A 35 mm cloth-sleeved cable bundle leaves a clamp on a robot's turret and swings in a free loop, up, down and sideways, millions of times. This part guides it just outside the clamp, so that it doesn't bend sharply at the clamp's edge. It stands on two spacers, Ø10 and 20 mm long, which rest on the clamp's face at 27 mm above and below the bundle's axis, over M5 threads 16 mm deep. The plate under the clamp ends 19 mm out from the clamp's face, its top 38 mm below the bundle's axis; the turret's pad under that ends 22 mm out, 43 mm below the axis. Nothing else is near; 300 a year, indoors with some splashes.

The bundle can lean any way, so the guide is a plain ring, turned from acetal, on which cloth slides without fraying or grease.

Its bore is 38 mm. That leaves 1.5 mm round the sleeve: it can slide and twist, but it meets the ring before it has leaned far, and the bend is shared between ring and clamp. Both edges of the bore are rounded to a radius of 2.5 mm, because the leaning sleeve bends and rubs over them; a 0.5 mm chamfer would leave corners there, which fray it in time. The rounding ends 0.5 mm short of the spacers.

The outside is Ø72, so each Ø10 spacer bears on its full face, with 3 mm of ring inside it and 4 mm outside.

At 16 mm thick the ring gives the sleeve some length to lie on. With the spacer that makes 36 mm under the screw's head, and a stock M5 × 50 then has 14 mm in the thread.

CAD program (CadQuery, mm):

```python
"""Sleeve collar. z runs outward along the bundle's axis, from the face that rests on the spacers, 20 mm off the clamp; y is the vertical."""

import cadquery as cq

EDGE = 0.5  # chamfer of turned pieces
CLEAR = 5.5
COLLAR_D = 72
COLLAR_T = 16
COLLAR_BORE = 38
COLLAR_MOUTH = 2.5  # radius of the bore's edges, over which the sleeve bends; it ends 0.5 short of the spacers
COLLAR_PCD = 54

result = (
    cq.Workplane("XY")
    .circle(COLLAR_D / 2)
    .extrude(COLLAR_T)
    .edges("%CIRCLE")
    .chamfer(EDGE)
    .faces(">Z")
    .workplane()
    .hole(COLLAR_BORE)
    .edges("%CIRCLE")
    .edges(cq.selectors.RadiusNthSelector(0))
    .fillet(COLLAR_MOUTH)
    # screw holes
    .faces(">Z")
    .workplane()
    .pushPoints([(0, COLLAR_PCD / 2), (0, -COLLAR_PCD / 2)])
    .hole(CLEAR)
)
```
